The link arm joins a robot's shoulder to its elbow, 1,350 mm apart. The datum is the shoulder axis, at its reducer's output face. That output is 316 mm across, with 18 M16 threads on a 230 mm circle. The elbow's output, 250 across with 18 M16 on 210, faces the same way and lies 30 mm farther out. The forearm swings 175 mm inward of the datum, so its weight also twists the link. A balancing cylinder's rod eye, 38 wide and 110 across, pulls with up to 30 kN on a 40 mm pin 235 behind, 25 above and 87 outward of the datum; the rod sweeps past the link's foot as the link swings from 30° behind upright to 160° ahead. A 40 mm cable conduit runs from foot to head. Buffers end the travel of both joints: the shoulder's sit on the link, 236 from its axis; the forearm's, 202 from the elbow's axis, strike two lugs on the link 3° past a swing from 120° behind the link's line to 155° ahead. The link also bears an M8 mastering gauge at each joint, two M10 clamps for a 70 mm hose on its outer face, and an M8 earth screw. Peak torques are 17.5 kN·m at the shoulder and 12.3 at the elbow. 1,000 a year.

Bending and twist together call for a closed box, and the conduit wants it hollow. A cored sand casting in ductile iron gives both in one piece. Plates welded to this shape would distort and need more work.

The walls are 12 mm. The box is about 244 wide at its waist and bows outward, so it is deepest along the middle. At the foot, an arch lets the rod sweep through and a 44 mm slot takes its eye. These openings cut the box open, so the walls beside them are much thicker and the slot's end is rounded at R18.

Each reducer bolts to a flange 35 thick, with the screws put in from outside. At the elbow a recess in the head gives access to them, and it also lets the core out and the conduit through. Both reducer seats face the same way, so they are milled in one set-up and the two axes stay parallel.

CAD program (build123d, mm):

```python
"""Link arm. The origin lies on the shoulder axis in the forearm's middle plane, so the brief's datum is at y = -175.
x runs ahead, z to the elbow and -y outward. A2 is the shoulder, A3 the elbow."""

import math
from bisect import bisect
from functools import cache
from itertools import accumulate
from typing import NamedTuple
from build123d import *

class Holes(NamedTuple):
    """Like holes in a face whose normal points out of the metal."""
    at: Plane
    spots: list
    d: float
    depth: float
    kind: str = "drill"  # or "tap", "ream"
    through: bool = False
    sink: tuple = ()  # counterbore: diameter, depth
    fine: float = 0  # the pitch, if it is not the coarse one

    @property
    def pitch(self):
        return self.fine or PITCH[self.d]

    def places(self, lift=0.0):
        return [Location(self.at) * Pos(x, y, lift) for x, y in self.spots]


class Seat(NamedTuple):
    """A round machined face or bore. Its floor lies in the plane, and has metal outside the diameter core."""
    at: Plane
    d: float
    height: float
    core: float = 0
    kind: str = "bore"  # or "fit" (with a lead-in), "face" (open all round), "spigot" (core stays standing)


class Flat(NamedTuple):
    """A pad that is milled flat."""
    at: Plane
    length: float
    width: float


class MainReducer(NamedTuple):
    flange: float
    body: float
    case_circle: float
    case_screws: int
    output_circle: float
    output_screws: int
    hollow: float
    stretch: float  # its length over the elbow reducer's
    module: float
    sun: int
    spur: int
    pins: int
    grams: int


def ring(circle, count, phase=0.0):
    return [(circle / 2 * math.cos(a), circle / 2 * math.sin(a)) for a in (math.radians(phase + 360 * k / count) for k in range(count))]


def grid(xs, ys):
    return [(x, y) for x in xs for y in ys]


def near(y, x=0, z=0):
    return Plane((x, y, z), (1, 0, 0), (0, -1, 0))


def far(y, x=0, z=0):
    return Plane((x, y, z), (1, 0, 0), (0, 1, 0))


def front(x, y=0, z=0):
    return Plane((x, y, z), (0, 0, -1), (1, 0, 0))


def swung(angle, at, x=0, z=0):
    """The plane turned by an angle from upright about an axis along y through x, z."""
    return Plane(Pos(x, 0, z) * Rot(0, angle, 0) * Location(at))


ONE = [(0, 0)]
PITCH = {3: 0.5, 4: 0.7, 5: 0.8, 6: 1, 8: 1.25, 10: 1.5, 12: 1.75, 16: 2, 20: 2.5, 24: 3}
CLEAR = {3: 3.4, 4: 4.5, 5: 5.5, 6: 6.6, 8: 9, 10: 11, 12: 13.5, 16: 17.5, 20: 22, 24: 25}  # ISO 273
STOCK, DRAFT, LEAD = 3, 2, 0.8  # castings' machining stock and draft; lead-in of fitting bores
SPOT_FACE = (26, 3)
LINK_L = 1350
RANGE = {"A1": (-185, 185), "A2": (-120, 70), "A3": (-120, 155), "A4": (-350, 350), "A5": (-125, 125), "A6": (-350, 350)}
MASTERING = {"A1": 90, "A2": -45, "A3": 24}  # where a gauge's pin drops into its notch; A4 to A6 at 0
A2_GEAR = MainReducer(395, 350, 372, 24, 230, 18, 50, 1.2, 1.5, 21, 93, 60, 96000)
A3_GEAR = MainReducer(325, 284, 304, 24, 210, 18, 50, 1, 1.5, 17, 82, 52, 54000)
A2_Y = -175
COLUMN_STOPS, STOP_R, STOP_W = (-51, 181), 236, 50  # degrees from upright
LINK_ROWS = [(-70, -262, 186, -332, -196, (5, 4)), (40, -268, 198, -350, -194, (5, 4)), (140, -226, 194, -371, -194, (5, 3.6)), (260, -184, 174, -390, -197, (4.5, 3.3)),
             (420, -152, 150, -404, -202, (4, 3.2)), (600, -131, 132, -404, -205, (4, 3.2)), (800, -122, 122, -388, -207, (4, 3.2)), (1000, -126, 126, -358, -208, (4, 3.4)),
             (1200, -148, 148, -320, -208, (4.5, 4.5)), (1345, -160, 160, -300, -208, (5, 4.5)), (1510, -160, 160, -296, -208, (5, 4.5))]
LINK_PARTING, LINK_HEAD, LINK_WALL, LINK_ROOM_END = -252, 160, 12, 1212
LINK_THICKER = {0: (56, 24, 0, 3), 1: (56, 24, 0, 3), 2: (50, 22, 0, 12), 3: (12, 8, 0, 6)}  # by row: what its four walls gain inside, where the arch opens the box
LINK_CROWN = 1.18  # the sections run out this much further, and are cut off by the flat outer face with its two creases
A3_Y = -205
LINK_DISC, LINK_DISC_Y = 372, -210
LINK_ARCH = [(-330, -90), (-330, 10), (-200, 10), (-128, 62), (-70, 134), (70, 134), (140, 60), (158, -40), (230, -40), (230, -90)]
LINK_RECESS, LINK_RECESS_Y = [(0, LINK_L - 120, 46), (0, LINK_L, 127)], -240
ROD_PIN, EAR_D, EAR_FROM, EAR_TO = (-235, 25), 116, -190, -338
EAR = [(*ROD_PIN, EAR_D / 2), (-136, 170, 62)]
LINK_SLOPE = [(-450, 170), (-360, 112), (-268, 88), (-216, -30), (-216, -100), (-450, -100)]  # of the front wall, y and z: cut back where the harness passes at A2's far end
BALANCER_Y, EYE_T = -262, 38
EYE_SLOT = [(-420, 150), (-300, 150), (-180, 80), (-120, 60), (-120, -100), (-420, -100)]
EYE_SLOT_FILLET = 18  # where the slot ends in the rear wall
LINK_BOSSES = [Plane((x, -408, z), (-1, 0, 0), (0, -1, 0)) for x, z in grid((-52, 52), (432, 582))]
LINK_CLAMPS = [near(-388, -5, 197), near(-388, 22, 1060)]
LINK_BUFFER_LUG, LINK_SIDE_LUG = far(-126, 0, STOP_R), far(-206, -134, 1180)
BUFFER = (38, 26, 10)  # diameter, height, stud
ARM_BUFFER_ANGLE, ARM_BUFFER_R, ARM_BUFFER_W = 66, 202, 96
LINK_STOPS = [swung(ARM_BUFFER_ANGLE + end + 3 * s - 90, far(-162, s * ((ARM_BUFFER_W + STOP_W) / 2 + BUFFER[1]), ARM_BUFFER_R), z=LINK_L) for s, end in zip((-1, 1), RANGE["A3"])]  # 3 degrees past the range
LINK_SEATS = [
    Seat(far(A2_Y + 4), LINK_DISC + 4, STOCK + 1, 300, "face"), Seat(far(A2_Y), A2_GEAR.body - 34, 4, 176, "fit"),
    Seat(far(A3_Y + 4, 0, LINK_L), 290, STOCK + 1, 236, "face"), Seat(far(A3_Y, 0, LINK_L), A3_GEAR.body - 34, 4, 156, "fit"),
    Seat(near(-318, *ROD_PIN), 72, 42), Seat(near(-214, *ROD_PIN), 40, 104, 0, "fit")]
A2_OUTPUT_HOLES = Holes(near(LINK_DISC_Y), ring(A2_GEAR.output_circle, A2_GEAR.output_screws), CLEAR[16], A2_Y - LINK_DISC_Y, through=True, sink=SPOT_FACE)
A3_OUTPUT_HOLES = Holes(near(LINK_RECESS_Y, 0, LINK_L), ring(A3_GEAR.output_circle, A3_GEAR.output_screws), CLEAR[16], A3_Y - LINK_RECESS_Y, through=True, sink=SPOT_FACE)
ROD_PIN_HOLE = Holes(near(-214, *ROD_PIN), ONE, 10, 24, "tap", True)
LINK_BOSS_HOLES = [Holes(at, ONE, 10, 24, "tap", True) for at in LINK_BOSSES]
LINK_CLAMP_HOLES = [Holes(LINK_CLAMPS[0], ONE, 10, 24, "tap", True), Holes(LINK_CLAMPS[1], ONE, 10, 18, "tap")]
LINK_EARTH_HOLE = Holes(near(LINK_DISC_Y, -56, 52), ONE, 8, 14, "tap")  # beside the harness clip, where the rod never comes
HARNESS_HOLE = Holes(near(LINK_DISC_Y, 4, 60), ONE, 8, 14, "tap")
A2_GAUGE_R = 218
A3_GAUGE_R = 186
LINK_GAUGE_LUGS = [swung(COLUMN_STOPS[1] - 90 - MASTERING["A2"], far(-168, 0, A2_GAUGE_R)), swung(ARM_BUFFER_ANGLE + MASTERING["A3"] - 90, far(-198, 0, A3_GAUGE_R), z=LINK_L)]
LINK_GAUGE_HOLES = [Holes(-lug.offset(-depth), ONE, 8, depth, "tap", True) for lug, depth in zip(LINK_GAUGE_LUGS, (30, 28))]
LINK_GAUGE_SEATS = [Seat(holes.at, 22, height) for holes, height in zip(LINK_GAUGE_HOLES, (12, 26))]


def outline(corners, radius=0):
    with BuildSketch() as sketch:
        add(Face(Wire.make_polygon(corners if sum(a[0] * b[1] - a[1] * b[0] for a, b in zip(corners, [*corners[1:], corners[0]])) > 0 else corners[::-1])))
        if radius:
            fillet(sketch.vertices(), radius)
    return sketch.sketch


def oblong(length, width, radius=0, x=0, y=0):
    return outline([(x + sx * length / 2, y + sy * width / 2) for sx, sy in ((-1, -1), (1, -1), (1, 1), (-1, 1))], radius)


def egg(circles, grow=0.0):
    """Two circles (x, y, radius) and the tangents between them."""
    (a, ra), (b, rb) = [(Vector(x, y), r + grow) for x, y, r in circles]
    way = (b - a).normalized()
    left, right = [way.rotate(Axis.Z, s * math.degrees(math.acos((ra - rb) / (b - a).length))) for s in (1, -1)]
    with BuildSketch() as sketch:
        with BuildLine():
            ThreePointArc(a + left * ra, a - way * ra, a + right * ra)
            Line(a + right * ra, b + right * rb)
            ThreePointArc(b + right * rb, b + way * rb, b + left * rb)
            Line(b + left * rb, a + left * ra)
        make_face()
    return sketch.sketch


def prism(sketch, start, end, at=Plane.XY, mode=Mode.ADD):
    extrude(at.offset(start) * sketch, end - start, dir=at.z_dir, mode=mode)


def spin(profile, at=Plane.XY, mode=Mode.ADD, radius=0):
    """Revolves corners (diameter, z) about the plane's normal; radius rounds those off the axis."""
    with BuildSketch() as half:
        add(outline([(d / 2, z) for d, z in profile]))
        if radius:
            fillet(half.vertices().filter_by(lambda v: v.X > 0.01), radius)
    revolve(Location(at) * Location(Plane.XZ) * half.sketch, Axis(at.origin, at.z_dir), mode=mode)


def solid_profile(profile):
    return [(0, profile[0][1]), *profile, (0, profile[-1][1])]


def disc(d, start, end, at=Plane.XY, mode=Mode.ADD, bore=0):
    spin([(bore, start), (d, start), (d, end), (bore, end)], at, mode)


def drilled_depth(holes):
    """Of the full diameter: a blind tap or reamer has room under its tip."""
    return holes.depth + (0 if holes.through or holes.kind == "drill" else 2 * holes.pitch if holes.kind == "tap" else 2)


def drill_size(holes):
    return round(holes.d - holes.pitch + 0.01, 1) if holes.kind == "tap" else holes.d - 0.2 * (holes.kind == "ream")


def hole_shape(holes):
    with BuildPart() as hole:
        disc(holes.d, -holes.depth - 0.5 * holes.through, 0.5)
        if drilled_depth(holes) > holes.depth:
            disc(drill_size(holes), -drilled_depth(holes), 0)
        if holes.sink:
            disc(holes.sink[0], -holes.sink[1], 0.5)
    return hole.part


def drill(*patterns):
    shapes = [hole_shape(holes) for holes in patterns]
    add([place * shape for holes, shape in zip(patterns, shapes) for place in holes.places()], mode=Mode.SUBTRACT)


def machine(*features):
    for f in features:
        if isinstance(f, Flat):
            prism(oblong(f.length + 8, f.width + 8), 0, STOCK + 6, f.at, Mode.SUBTRACT)
        elif f.kind == "fit":
            spin(solid_profile([(f.d, 0), (f.d, f.height - LEAD), (f.d + 2 * LEAD, f.height), (f.d + 2 * LEAD, f.height + STOCK + 1)]), f.at, Mode.SUBTRACT)
        else:
            disc(f.d, 0, f.height + (f.kind == "spigot"), f.at, Mode.SUBTRACT, f.core * (f.kind == "spigot"))


def taper(depth):
    return depth * math.tan(math.radians(DRAFT))


def boss(at, d, depth, mode=Mode.ADD):
    """A round boss with draft, from its face down."""
    spin(solid_profile([(d + 2 * taper(depth), -depth), (d, 0)]), at, mode)


def lug(at, length, width, depth, radius=8):
    grow = taper(depth)
    extrude(at.offset(-depth) * oblong(length + 2 * grow, width + 2 * grow, radius + grow), depth, taper=DRAFT)


def lug_flank_holes(at, length):
    """For a buffer on each flank of a lug."""
    return [Holes(Plane(Location(at) * Rot(0, 0, a) * Pos(length / 2, 0, 0) * Rot(0, -DRAFT, 0) * Location(front(0, 0, -20))), ONE, 10, 16, "tap") for a in (0, 180)]


def section(x, y0, y1, z0, z1, fullness, mid, slope):
    """The outline across X: y0 to y1 wide at the parting mid, z0 to z1 high. Both halves lean in from the parting by slope."""
    y, half, edges = (y0 + y1) / 2, (y1 - y0) / 2, []
    for high, power in zip((z1 - mid, z0 - mid), fullness):
        lean = min(slope * abs(high), 0.6 * half)
        turns = [k * math.pi / 400 for k in range(401)]
        rise = [abs(math.sin(t)) ** (2 / power) if 0 < k < 400 else 0 for k, t in enumerate(turns)]
        fine = [Vector(x, y + (half - lean * r) * math.copysign(abs(math.cos(t)) ** (2 / power), math.cos(t)), mid + high * r) for t, r in zip(turns, rise)]
        run = [0, *accumulate((b - a).length for a, b in zip(fine, fine[1:]))]
        spots = [(bisect(run, s := run[-1] * k / 12) - 1, s) for k in range(1, 12)]
        points = [fine[0], *(fine[i] + (fine[i + 1] - fine[i]) * ((s - run[i]) / (run[i + 1] - run[i])) for i, s in spots), fine[-1]]
        ways = [Vector(0, -lean, way * high).normalized() * (run[-1] / 12) for way in (1, -1)]
        edges.append(Edge.make_spline(points, ways, parameters=list(range(13)), scale=False))
    return Wire(edges)


def barrel(row, depth):
    """Rows that close an end as a barrel about Z, which narrows at its tip."""
    x, y0, y1, z0, z1, fullness, mid = row
    y, rows = (y0 + y1) / 2, []
    for f in (0.12, 0.2, 0.3, 0.4, 0.5, 0.6, 0.7, 0.8, 0.87, 0.93, 0.97, 0.99, 1):
        fz = 1 - (1 - f) ** 4 * 1.3
        rows.append((x + depth * (1 - math.sqrt(1 - f * f)), y + (y0 - y) * f, y + (y1 - y) * f, mid + (z0 - mid) * fz, mid + (z1 - mid) * fz, fullness, mid))
    return rows


def even(rows, count):
    """Rows at even steps, on curves that pass through the given ones and never overshoot them."""
    flat = [(*r[:5], *r[5], r[6]) for r in rows]
    steps = [math.hypot(b[0] - a[0], max(abs(v - u) for u, v in zip(a[1:5], b[1:5]))) for a, b in zip(flat, flat[1:])]
    rates = [[(v - u) / h for u, v in zip(a, b)] for a, b, h in zip(flat, flat[1:], steps)]
    slopes = [rates[0], *([2 * p * q / (p + q) if p * q > 0 else 0 for p, q in zip(a, b)] for a, b in zip(rates, rates[1:])), rates[-1]]
    out = []
    for i in range(count):
        s, k = i * sum(steps) / (count - 1), 0
        while k < len(steps) - 1 and s > steps[k]:
            s, k = s - steps[k], k + 1
        t, h = s / steps[k], steps[k]
        r = [(1 + 2 * t) * (1 - t) ** 2 * a + t * (1 - t) ** 2 * h * p + t * t * (3 - 2 * t) * b + t * t * (t - 1) * h * q for a, b, p, q in zip(flat[k], flat[k + 1], slopes[k], slopes[k + 1])]
        out.append((*r[:5], (r[5], r[6]), r[7]))
    return out


def drawn_in(rows, gains):
    """Rows for a room whose walls are thicker in places. gains: by row, for each of its four sides."""
    return [(r[0], *(side + way * gain for side, way, gain in zip(r[1:5], (1, -1, 1, -1), gains.get(k, (0, 0, 0, 0)))), r[5]) for k, r in enumerate(rows)]


def flowing(rows, at, mid=0, wall=0, ends=(0, 0), count=30):
    """A smooth solid along the plane's X through rows. ends: the radii of barrels that close it. With wall: the room inside. Close sections are joined straight."""
    rows = [(*r, mid) for r in rows]
    if wall:
        pairs = [(rows[max(k - 1, 0)], rows[min(k + 1, len(rows) - 1)]) for k in range(len(rows))]
        rows = [(r[0], *(r[i] + wall * math.hypot(1, (b[i] - a[i]) / (b[0] - a[0])) * (1 if i % 2 else -1) for i in range(1, 5)), *r[5:]) for r, (a, b) in zip(rows, pairs)]
    for way, depth in zip((1, -1), ends):
        first, *rest = rows[::way]
        first = (first[0] + way * wall, *first[1:])
        rows = [*(barrel(first, way * (depth - wall)) if depth else [first]), *rest][::way]
    rows = even(rows, count)
    pairs = [(rows[max(k - 1, 0)], rows[min(k + 1, count - 1)]) for k in range(count)]
    steep = [min(math.hypot(1, max(abs(b[1] - a[1]), abs(b[2] - a[2])) / (b[0] - a[0])), 4) for a, b in pairs]
    return Solid.make_loft([at * section(*r, math.tan(math.radians(1.5)) * s) for r, s in zip(rows, steep)], ruled=count > 60)


LINK_PLANE = Plane((0, 0, 0), (0, 0, 1), (0, 1, 0))


def creased(rows, wall=0, **words):
    """The link's body, or with a wall its room, cut off by the flat outer face."""
    crown = [(y + wall, z) for z, _, _, y, *_ in LINK_ROWS]
    crown = [(crown[0][0] + 8, crown[0][1] - 50), *crown, (crown[-1][0], crown[-1][1] + 50)]
    with BuildSketch() as side:
        with BuildLine():
            Spline(*crown)
            Polyline(crown[-1], (0, crown[-1][1]), (0, crown[0][1]), crown[0])
        make_face()
    add(flowing([(*r[:3], LINK_PARTING + LINK_CROWN * (r[3] - LINK_PARTING), *r[4:]) for r in rows], LINK_PLANE, LINK_PARTING, wall, **words))
    prism(side.sketch, -300, 300, Plane.YZ, Mode.INTERSECT)


@cache
def link_outside():
    with BuildPart() as link:
        creased(LINK_ROWS, ends=(0, LINK_HEAD), count=40)
        boss(far(A2_Y + 4 + STOCK), LINK_DISC, 82)
        boss(far(A3_Y + 4 + STOCK, 0, LINK_L), 284, 45)
        for y, z, d in ((A2_Y, 0, 180), (A3_Y, LINK_L, 160)):
            spin(solid_profile([(d - 40, -16), (d, 8)]), far(y, 0, z), Mode.SUBTRACT)
        loft([near(y) * egg(EAR, -inset) for y, inset in ((EAR_TO, 15), (EAR_TO + 14, 3), (LINK_PARTING - 1, 0), (EAR_FROM, 2.5))], ruled=True)
        for at in LINK_BOSSES:
            boss(at, 30, 25)
        for at in LINK_CLAMPS:
            boss(at, 44, 60)
        lug(LINK_BUFFER_LUG, STOP_W, 48, 90)
        for at in LINK_STOPS:
            lug(at, STOP_W, 44, 62)
        for at, width, length in ((LINK_GAUGE_LUGS[0], 32, 72), (LINK_GAUGE_LUGS[1], 32, 56), (LINK_SIDE_LUG, 64, 64)):
            lug(Plane(Location(at) * Pos(0, (length - width) / 2)), width, length, at.origin.Y - LINK_PARTING, width / 2 - 1)
    return link.part


@cache
def link_openings():
    """Where the core runs out: the arch that the balancer's rod sweeps, the slot for its eye, and the recess in the head."""
    with BuildPart() as slot:
        prism(outline(EYE_SLOT, 20), -EYE_T / 2 - 3, EYE_T / 2 + 3, near(BALANCER_Y))
        fillet(slot.edges().filter_by(Axis.Y, reverse=True), EYE_SLOT_FILLET)
    with BuildPart() as openings:
        prism(outline(LINK_ARCH, 24), -LINK_DISC_Y, 420, near(0))
        prism(oblong(420, 180, 20, 0, -135), -LINK_DISC_Y, 420, near(0))
        prism(outline(LINK_SLOPE, 24), 60, 226, Plane.YZ)
        prism(outline([(-330, -90), (-330, 10), (-190, 10), (-190, -90)]), 180, -LINK_DISC_Y, near(0))
        disc(EAR_D + 1, 170, 430, near(0, *ROD_PIN), Mode.SUBTRACT)
        add(slot.part)
        loft([near(LINK_RECESS_Y) * egg(LINK_RECESS), near(LINK_RECESS_Y - 110) * egg(LINK_RECESS, 8)])
    return openings.part


@cache
def link_hollow():
    rows = [(LINK_ROWS[0][0] - 2 * LINK_WALL, *LINK_ROWS[0][1:]), *LINK_ROWS[1:-3], (LINK_ROOM_END + LINK_WALL, *LINK_ROWS[-3][1:])]
    with BuildPart() as core:
        creased(drawn_in(rows, LINK_THICKER), LINK_WALL)
        disc(LINK_DISC - 20, 190, -LINK_DISC_Y, near(0), Mode.SUBTRACT)
        disc(EAR_D + 8, 180, 360, near(0, *ROD_PIN), Mode.SUBTRACT)
        add(link_openings())
    return core.part


with BuildPart() as link:
    add(link_outside())
    add(link_hollow(), mode=Mode.SUBTRACT)
    machine(*LINK_SEATS, *LINK_GAUGE_SEATS)
    drill(A2_OUTPUT_HOLES, A3_OUTPUT_HOLES, ROD_PIN_HOLE, *LINK_BOSS_HOLES, *LINK_CLAMP_HOLES, LINK_EARTH_HOLE, HARNESS_HOLE, *LINK_GAUGE_HOLES, *lug_flank_holes(LINK_BUFFER_LUG, STOP_W))

result = link.part
```
